- Job: main frame of a small racing quadcopter; carries everything else. 300 a year.
- Datum: centre of the plate, x across, y lengthwise, nose at -y.
- Four motors, 65.5 mm from the centre, 39° off the x axis. Each has four M2 screws on a 9 mm circle, at 45° to its arm, and a turning shaft end, 1.5 mm thick, that dips 0.6 mm into the plate.
- A guard cup, 16.6 mm inside, surrounds each arm end, with a 10.4 mm way in.
- Circuit boards: four M2 screws, 20 x 20 mm.
- Camera cage: 2 mm side plates at x = ±10, with tabs 2.3 mm deep at y = -19.3 to -17.5 and 19.5 to 21.3; M2 screws at y = -22.8 and 24.8.
- A battery lies underneath: nothing may protrude between the arms.
- Loads: 3 N up at each motor; 20 N down, 10.5 mm beyond a motor's centre.
- The workshop doesn't work carbon laminate.

Everything here lies in one plane, so the plate is routed from 7075-T6 sheet, arms included. That leaves no joint at the arm roots.

The cage's tabs reach down 2.3 mm and mustn't touch the battery, so the sheet is 2.5 mm. Board and cage screws are countersunk to 4.5 mm from below and lie flush.

The arms are 8.5 mm wide. The 20 N load acts 53 mm from the root: 20 x 53 / (8.5 x 2.5² / 6) = 120 MPa, against a yield of roughly 500 MPa. Each arm widens to a rounded seat 15.6 mm across, which fits inside the guard. A 4.2 mm centre hole clears the turning shaft end.

The tab slots are 2.1 mm wide and 3.2 mm long. The extra length keeps the cutter's 0.8 mm corner radii clear of the tabs' square corners. Four openings round a cross brace, and one each in nose and tail, take out weight between the screw holes.

CAD program (CadQuery, mm):

```python
"""Bottom plate."""

import math
import cadquery as cq

PLATE_T = 2.5
M2_CLEAR = 2.2
M2_SINK = 4.5
ARM_L, ARM_ANGLE, ARM_W, ARM_END_D, ARM_END_R = 65.5, 39, 8.5, 15.6, 7.5
NOSE_W, NOSE_Y, NOSE_R, WAIST_W, TAIL_Y = 24, -27.8, 2, 29, 29
ROOT_X, ROOT_R, WAIST_R, NECK_R = 15, 2.5, 6, 2
MOTOR_PCD, MOTOR_CLEAR = 9, 4.2                          # 11xx motor face: 4 x M2 on a 9 mm circle
STACK = 20                                               # 20 x 20 board pattern
LIGHTENING = [(0, 1.8, 1), (7, 8.8, 1), (-7, 8.8, 1)]    # four openings round a cross brace
END_OPENING, END_OPENING_Y = (12, 10, 2), (-20.3, 21)    # one more in the nose and one in the tail
TAB_PLAY, TAB_SLOT_OVER, TAB_SLOT_R = 0.1, 0.7, 0.8      # the slots run on past the tabs' square corners
CAGE_W, SIDE_T = 18, 2
SIDE_X = (CAGE_W + SIDE_T) / 2
LEG_Y = (-17.5, 19.5)                                    # inner ends of the cage's tabs, front and rear
TAB_L = 1.8
LOCK_SET = 5.3


def polar(radius, angle):
    return radius * math.cos(math.radians(angle)), radius * math.sin(math.radians(angle))


def turned(x, y, angle):
    """The point (x, y) turned about the origin."""
    c, s = polar(1, angle)
    return x * c - y * s, x * s + y * c


def outline(corners):
    """A closed wire through corners (x, y, radius)."""
    points, bends = [cq.Vector(x, y) for x, y, _ in corners], []
    for k, (point, (_, _, radius)) in enumerate(zip(points, corners)):
        back, ahead = ((points[(k + step) % len(points)] - point).normalized() for step in (-1, 1))
        half = back.getAngle(ahead) / 2
        leg = radius / math.tan(half)
        bends.append((point + back * leg, point + (back + ahead).normalized() * (radius / math.sin(half) - radius), point + ahead * leg))
    path = cq.Workplane("XY").moveTo(bends[-1][2].x, bends[-1][2].y)
    for start, middle, end in bends:
        path = path.lineTo(start.x, start.y).threePointArc((middle.x, middle.y), (end.x, end.y))
    return path.close()


def rounded_slots(points, width, height, radius):
    return cq.Workplane("XY").pushPoints(points).rect(width, height).extrude(PLATE_T).edges("|Z").fillet(radius)


ROTORS = {"rear right": (180 - ARM_ANGLE, -1, 146), "front right": (180 + ARM_ANGLE, 1, 52),
          "rear left": (ARM_ANGLE, 1, 289), "front left": (-ARM_ANGLE, -1, 304)}
ARMS = [arm for arm, _, _ in ROTORS.values()]
MOTOR_HOLES = [polar(MOTOR_PCD / 2, 45 + 90 * k) for k in range(4)]
STACK_HOLES = [(x * STACK / 2, y * STACK / 2) for y in (-1, 1) for x in (-1, 1)]
LOCK_Y, TAB_Y = ([y + math.copysign(out, y) for y in LEG_Y] for out in (LOCK_SET, TAB_L / 2))
LOCK_HOLES, TABS = ([(x, y) for y in row for x in (-SIDE_X, SIDE_X)] for row in (LOCK_Y, TAB_Y))


def plate_outline():
    slope, half = math.tan(math.radians(ARM_ANGLE)), ARM_W / 2 / math.cos(math.radians(ARM_ANGLE))
    end = ARM_END_D / 2
    flare = ARM_L - end * math.sqrt(2)                   # the arm widens at 45 degrees into the motor seat
    seat = [(flare + ARM_W / 2, ARM_W / 2, NECK_R), (flare + end, end, ARM_END_R), (ARM_L + end, end, ARM_END_R)]
    seat = [(*turned(x, y, ARM_ANGLE), r) for x, y, r in [(x, -y, r) for x, y, r in seat] + seat[::-1]]
    arm = [(WAIST_W / 2, WAIST_W / 2 * slope - half, WAIST_R), *seat, (ROOT_X, ROOT_X * slope + half, ROOT_R)]
    left = [(NOSE_W / 2, NOSE_Y, NOSE_R), *((x, -y, r) for x, y, r in arm[::-1]), *arm, (NOSE_W / 2, TAIL_Y, NOSE_R)]
    return outline(left + [(-x, y, r) for x, y, r in left[::-1]])


def plate_holes():
    """Centres of the drilled screw holes."""
    motors = [turned(ARM_L + x, y, arm) for arm in ARMS for x, y in MOTOR_HOLES]
    return motors + STACK_HOLES + LOCK_HOLES


opening = outline(LIGHTENING).extrude(PLATE_T)
plate = plate_outline().extrude(PLATE_T)
for k in range(4):
    plate = plate.cut(opening.rotate((0, 0, 0), (0, 0, 1), 90 * k))
plate = (
    plate
    .cut(rounded_slots([(0, y) for y in END_OPENING_Y], *END_OPENING))
    .cut(rounded_slots(TABS, SIDE_T + TAB_PLAY, TAB_L + 2 * TAB_SLOT_OVER, TAB_SLOT_R))
    .cut(cq.Workplane("XY").pushPoints(plate_holes()).circle(M2_CLEAR / 2).extrude(PLATE_T))
    .cut(cq.Workplane("XY").pushPoints([polar(ARM_L, arm) for arm in ARMS]).circle(MOTOR_CLEAR / 2).extrude(PLATE_T))
)

# the heads over the battery lie flush
sink = cq.Solid.makeCone(M2_SINK / 2, 0, M2_SINK / 2)
for x, y in STACK_HOLES + LOCK_HOLES:
    plate = plate.cut(cq.Workplane(obj=sink.translate(cq.Vector(x, y, 0))))

result = plate
```
